An air filter in the roof of a clean machine must be pressed on its gasket and kept in place, and changed from above every two years. Two of these parts hold it, on opposite sides. The datum is the filter's middle, on the plate that the gasket seals against.

- The filter is 520 mm square and 75 mm high once its gasket is squeezed from 6 to 4 mm. Only the outer 18 mm of its top is frame.
- The gasket then pushes back with about 400 N in all.
- Screw points: M5 threads 272.5 mm from the middle, 150 mm either side, under a ledge whose top is 1.5 mm up.
- The housing's wall stands 286 mm from the middle.
- Nothing may flake or rust into the air stream.
- 120 a year.

The squeeze should not depend on how hard someone turns a screw. The clamp is therefore a Z in section that ends in a hard stop: its foot rests on the ledge at 1.5 mm and its lip at 75 mm, so screwing it home always leaves the gasket at 4 mm.

It is folded from 2 mm 304 and passivated. The lip is 480 mm long and laps the filter's frame by 16 mm, clear of the filter medium. The foot ends 3.5 mm from the housing's wall and takes two M5 screws.

The upright web is longer than the lip, and its ends are bent round the filter's corners with 0.2 mm of play on each side, and the web stands 2 mm off the filter, so the clamps also locate it.

Each clamp carries 200 N. At the screw line that makes 200 x 20.5 = 4,100 N mm, and only two screws hold it, so 2,050 N mm at each. If no more than 25 mm of sheet works at each screw, that is 6 x 2,050 / (25 x 2 x 2) = 123 MPa; 304 yields at about 205.

The model, in OpenSCAD:

```openscad
// Filter clamp. Locates the filter, and bears on its frame: screwed home, it squeezes the gasket from 6 to 4.

$fn = 96;
eps = 0.01;

CLEAR_5 = 5.5;  // clearance hole for M5
SHEET = 1.5;
FILTER_UNIT = 575;
FILTER_SCREW = FILTER_UNIT / 2 - 15;
FILTER = [520, 75];
FILTER_CLAMP = [480, 16];  // long, and over the filter's frame and round its ends
FILTER_CLAMP_T = 2;
FILTER_CLAMP_PITCH = 300;

long = FILTER_CLAMP[0];
lap = FILTER_CLAMP[1];
side = FILTER[0];
deep = FILTER[1];
t = FILTER_CLAMP_T;
right = (side + 0.4) / 2;
left = -right;

function unit(v) = v / norm(v);
function normal(v) = [-v.y, v.x];

// The arc of a bend at point, on the face that lies d to the left of the path.
function bend(point, before, after, d, t, radius) =
    let (
        turn = sign(cross(before, after)) * acos(before * after),
        k = turn > 0 ? radius + t : -radius,
        centre = point + normal(before + after) * k / (1 + before * after),
        start = atan2(before.y, before.x),
        steps = ceil($fn * abs(turn) / 360)
    )
    [for (i = [0 : steps])
        let (a = start + turn * i / steps)
        centre - [-sin(a), cos(a)] * (k - d)];

// One face of the sheet, d to the left of the path.
function face(path, d, t, radius) =
    let (
        last = len(path) - 1,
        ways = [for (i = [0 : last - 1]) unit(path[i + 1] - path[i])]
    )
    concat(
        [path[0] + normal(ways[0]) * d],
        [for (i = [1 : last - 1])
            each bend(path[i], ways[i - 1], ways[i], d, t, radius)],
        [path[last] + normal(ways[last - 1]) * d]
    );

// Sheet bent along path, which is one of its faces; the metal lies to the left of it. The inside radius is t.
module folded(path, t, height) {
    near = face(path, 0, t, t);
    far = face(path, t, t, t);
    linear_extrude(height)
        polygon(concat(near, [for (i = [len(far) - 1 : -1 : 0]) far[i]]));
}

difference() {
    union() {
        translate([-long / 2, 0, 0])
            rotate([90, 0, 90])
                folded([
                    [side / 2 - lap, deep],
                    [side / 2 + t, deep],
                    [side / 2 + t, SHEET],
                    [FILTER_SCREW + 10, SHEET]
                ], t, long);

        translate([0, 0, lap])
            folded([
                [left, side / 2 - lap],
                [left, side / 2 + t],
                [right, side / 2 + t],
                [right, side / 2 - lap]
            ], t, deep - 2 * lap);
    }

    for (x = [-1, 1] * FILTER_CLAMP_PITCH / 2)
        translate([x, FILTER_SCREW, SHEET - eps])
            cylinder(d = CLEAR_5, h = t + 2 * eps);
}
```
